A sliding tray holds a tip box and a microplate side by side and brings either under a pipetting head.

Datum: tray centre, y to the rear, z = 0 lying 1 mm above the fixed stage.
- Ware: 127.76 x 85.48 mm, standing at z 12.5. The head presses with 960 N.
- Travel: 68 mm each way from the head's axis, by one hand, under 20 N.
- Rods: two, 5 x 280 mm, at y ±40, z 4.5, carried by the tray through two fixed blocks. Two M3 x 5 set screws, at x ±120, hold each rod from the tray's long side.
- Blocks: 24 to 48 mm either side of the head's axis, tops at z 8.4. They stop the tray and must take the 960 N.
- Sprung pins: 3 mm, round-ended, 51.75 mm either side of the axis, z 11.5, reaching in to y −46.4. One presses the tray home; the other runs free.
- Sensors: 2 mm range, 48.5 mm either side, y −41.5, z −1.1; they detect the tray at its stops.
- Room: 334 mm long, y −48.5 to 51.
- 300 a year.

One milled piece of aluminium 6061-T6 sets the ware, the stops and the detents in relation to each other. Hard anodising protects the faces that ware and pins rub on.

The nests are 128.4 x 86.2 mm and 3 mm deep, 136 mm apart, so ware has about 0.7 mm of play. A 0.8 mm chamfer leads it in, and 5 mm corner reliefs clear the cutter's radius.

Between the ends the underside is at z 8.5, nominally 0.1 mm above the blocks. Under load the tray settles on them and spares the rods. The nest floor is 4 mm thick and reaches 16 mm past each block. A tip box stands on its rim; even with all the load on its short sides, 480 N x 16 mm = 7.7 N m, about 30 MPa.

The end lugs hold the rods, meet the blocks at x ±116 and come within 1.1 mm of the sensors. Dimples at x ±120 lie 0.25 mm beyond the pins, which therefore press on a flank. Between them the front is relieved by 1.7 mm for the idle pin. Notches under both ends give the fingers a hold.

The model, in CadQuery:

```python
"""Tray."""

import cadquery as cq

SIDES = (-1, 1)


def pairs(x, *others):
    return [(side * x, other) for side in SIDES for other in others]


def corners(x, y):
    return pairs(x, -y, y)


EDGE = 1
TRAY_L, TRAY_W, TRAY_H, TRAY_R, TRAY_Z = 284, 96, 15.5, 5, 77
LUG_L, LUG_W, LUG_H, NOTCH = 26, 13, 8.5, (16, 10, 4)
NOTCH_DEPTH, RIB_Y = 1.5, (8, 28)
END_SLOTS = [(LUG_W - TRAY_W / 2, -RIB_Y[1]), (-RIB_Y[0], RIB_Y[0]), (RIB_Y[1], TRAY_W / 2 - LUG_W)]
NEST, NEST_DEPTH, NEST_X, NEST_LEAD, RELIEF_D = (128.4, 86.2), 3, 68, 0.8, 5  # SBS nest
RELIEFS = [(side * NEST_X + x, y) for side in SIDES for x, y in corners(NEST[0] / 2 - 1, NEST[1] / 2 - 1)]
ROD_Y = 40
ROD_Z = 81.5
ROD_BORE = 5.1
DIMPLE_X, DIMPLE_Z, DIMPLE_D = 120, 88.5, 4.5
TRACK_X, TRACK_RAMP, TRACK_DEPTH = 88, 8, 1.7  # the tray's front is relieved for the idle detent

front = -TRAY_W / 2
plan = [
    (-TRAY_L / 2, front),
    (-TRACK_X, front),
    (TRACK_RAMP - TRACK_X, front + TRACK_DEPTH),
    (TRACK_X - TRACK_RAMP, front + TRACK_DEPTH),
    (TRACK_X, front),
    (TRAY_L / 2, front),
    (TRAY_L / 2, TRAY_W / 2),
    (-TRAY_L / 2, TRAY_W / 2),
]
track_corners = cq.selectors.BoxSelector((-TRACK_X - 1, front - 1, 0), (TRACK_X + 1, 0, TRAY_H))
nest_rims = cq.selectors.BoxSelector(
    (-NEST_X - NEST[0] / 2 - 0.5, -NEST[1] / 2 - 0.5, TRAY_H - 0.1),
    (NEST_X + NEST[0] / 2 + 0.5, NEST[1] / 2 + 0.5, TRAY_H + 0.1),
)

tray = (
    cq.Workplane("XY")
    .polyline(plan)
    .close()
    .extrude(TRAY_H)
    .edges("|Z")
    .edges("<X or >X")
    .fillet(TRAY_R)
    .edges("|Z")
    .edges(track_corners)
    .fillet(10)
    .faces(">Z")
    .edges()
    .chamfer(EDGE)
)

top = cq.Workplane("XY", origin=(0, 0, TRAY_H))
tray = tray.cut(top.pushPoints(pairs(NEST_X, 0)).rect(*NEST).extrude(-NEST_DEPTH))
tray = tray.edges(nest_rims).chamfer(NEST_LEAD)
tray = tray.cut(top.pushPoints(RELIEFS).circle(RELIEF_D / 2).extrude(-NEST_DEPTH))

tray = tray.cut(cq.Workplane("XY").box(TRAY_L - 2 * LUG_L, TRAY_W, LUG_H, centered=(True, True, False)))
for y0, y1 in END_SLOTS:
    slot = cq.Workplane("XY", origin=(0, y0, 0)).box(TRAY_L, y1 - y0, LUG_H, centered=(True, False, False))
    tray = tray.cut(slot)

notches = (
    cq.Workplane("XY", origin=(0, 0, LUG_H))
    .pushPoints(pairs(TRAY_L / 2, 0))
    .rect(NOTCH[0], NOTCH[1])
    .extrude(NOTCH_DEPTH)
    .edges("|Z")
    .fillet(NOTCH[2])
)
tray = tray.cut(notches)

rods = (
    cq.Workplane("YZ")
    .pushPoints(pairs(ROD_Y, ROD_Z - TRAY_Z))
    .circle(ROD_BORE / 2)
    .extrude(TRAY_L / 2, both=True)
)
tray = tray.cut(rods)

for side in SIDES:
    screws = (
        cq.Workplane("XZ", origin=(0, side * TRAY_W / 2, 0))
        .pushPoints(pairs(DIMPLE_X, ROD_Z - TRAY_Z))
        .circle(3 / 2)
        .extrude(side * (TRAY_W / 2 - ROD_Y))
    )
    tray = tray.cut(screws)

for x, z in pairs(DIMPLE_X, DIMPLE_Z - TRAY_Z):
    dimple = cq.Solid.makeCone(DIMPLE_D / 2, 0, DIMPLE_D / 2, cq.Vector(x, front, z), cq.Vector(0, 1, 0))
    tray = tray.cut(cq.Workplane(obj=dimple))

result = tray
```
